Under the lower body plate of a lifting drone hangs a tray for two battery packs, and it also carries the payload. Datum: body centre at the plate's underside, x forward. The packs are 206 by 91 mm, 5.8 kg each, centred at y ±47. Their undersides lie 80 mm down, on 5 mm of padding. A 25 mm strap runs lengthwise round each pack and under the tray, at y ±23. M4 screws come up into the frame at (±125, ±66) and (±75, ±109). The payload, 245 N, hangs on four M5 press-in standoffs for 7.1 mm holes at (±90, ±80). A hard landing multiplies all loads by about ten for an instant. Neighbours leave room to x ±135 and y ±120, but for 7.6 mm screw heads under the plate at (±122, ±113.6) and (±136, ±113.6). Rain gets in from above. 120 a year.

At 120 a year a folded tray needs no tooling. 5052 takes a 2 mm inside bend in 2 mm sheet, where 6061-T6 would be likely to crack.

The packs and padding set the depth at 87 mm. All four walls turn out into 18 mm flanges that reach the frame's screws and end at x 134 and y 118, inside the room. The corners between them stay free for the screw heads under the plate, which begin at x 118.2 and y 109.8: the side walls' flanges stop at x 112, and the end walls' at y 97.5. The flange holes are 5.5 mm for M4, so the folds can be 0.75 mm out and still line up.

The side walls stop 2 mm short of the end walls, whose edges lie 0.5 mm inside the side walls' inner faces, so each corner is open by 2.1 mm. These open corners, with the 4 by 26 mm strap slots at the pack ends, let rain out.

The standoffs sit 18 mm inside the side walls, so their load soon reaches a fold. Whether the floor stays flat at ten times the load has to be shown in a drop test.

The model, in CadQuery:

```python
"""Battery box. Folded tray; the side walls stop just short of the end walls, and all four turn out into flanges.

z = 0 is the tray's underside, 87 mm below the body plate's underside.
"""

import cadquery as cq

CLEAR = {3: 3.4, 4: 4.5, 5: 5.5, 6: 6.6}
CORNERS = {"front left": (1, 1), "rear left": (-1, 1), "rear right": (-1, -1), "front right": (1, -1)}
SPACER_X = 125
SPACER_Y = 66
SIDE_SPACER_X, SIDE_SPACER_Y = 75, 109
BOX_L, BOX_W, BOX_H, BOX_T, BOX_R = 232, 200, 87, 2, 2
BOX_FLANGE, BOX_GAP, BOX_RELIEF = 18, 0.5, 2
LOAD_X = 90
LOAD_Y = 80
CLINCH_HOLE = 7.1
PACK_L = 206
STRAP_Y = 23
STRAP_SLOT = (4, 26)
STRAP_SLOT_R = 0.5
STRAP_X = (PACK_L + STRAP_SLOT[0]) / 2


def four(x, y):
    """The corners of a centred rectangle."""
    return [(sx * x, sy * y) for sx, sy in CORNERS.values()]


END_SPACERS, SIDE_SPACERS = four(SPACER_X, SPACER_Y), four(SIDE_SPACER_X, SIDE_SPACER_Y)
SPACERS = END_SPACERS + SIDE_SPACERS

bend = BOX_R + BOX_T
flat_l, flat_w, end_w = BOX_L - 2 * bend, BOX_W - 2 * bend, BOX_W - 2 * (BOX_T + BOX_GAP)


def folded(plane, across, width):
    """Floor, two walls and their flanges, folded from one strip."""
    x = across / 2
    return (
        cq.Workplane(plane)
        .moveTo(0, 0)
        .lineTo(x - bend, 0)
        .tangentArcPoint((bend, bend))
        .lineTo(x, BOX_H - bend)
        .tangentArcPoint((BOX_R, BOX_R))
        .lineTo(x + BOX_FLANGE, BOX_H - BOX_T)
        .lineTo(x + BOX_FLANGE, BOX_H)
        .lineTo(x + BOX_R, BOX_H)
        .tangentArcPoint((-bend, -bend))
        .lineTo(x - BOX_T, bend)
        .tangentArcPoint((-BOX_R, -BOX_R))
        .lineTo(0, BOX_T)
        .mirrorY()
        .extrude(width / 2, both=True)
    )


reliefs = (
    cq.Workplane("XY")
    .pushPoints([(0, s * (flat_w + bend) / 2) for s in (1, -1)])
    .box(2 * BOX_L, bend, bend + BOX_RELIEF, centered=(True, True, False))
)
strap_slots = (
    cq.Workplane("XY")
    .pushPoints(four(STRAP_X, STRAP_Y))
    .rect(*STRAP_SLOT)
    .extrude(BOX_T)
    .edges("|Z")
    .fillet(STRAP_SLOT_R)
)

box = (
    folded("XZ", BOX_L, end_w)
    .cut(reliefs)
    .union(folded("YZ", BOX_W, flat_l))
    .copyWorkplane(cq.Workplane("XY", origin=(0, 0, BOX_H)))
    .pushPoints(SPACERS)
    .hole(CLEAR[5])
    .copyWorkplane(cq.Workplane("XY", origin=(0, 0, BOX_H)))
    .pushPoints(four(LOAD_X, LOAD_Y))
    .hole(CLINCH_HOLE)
    .cut(strap_slots)
)

result = box
```
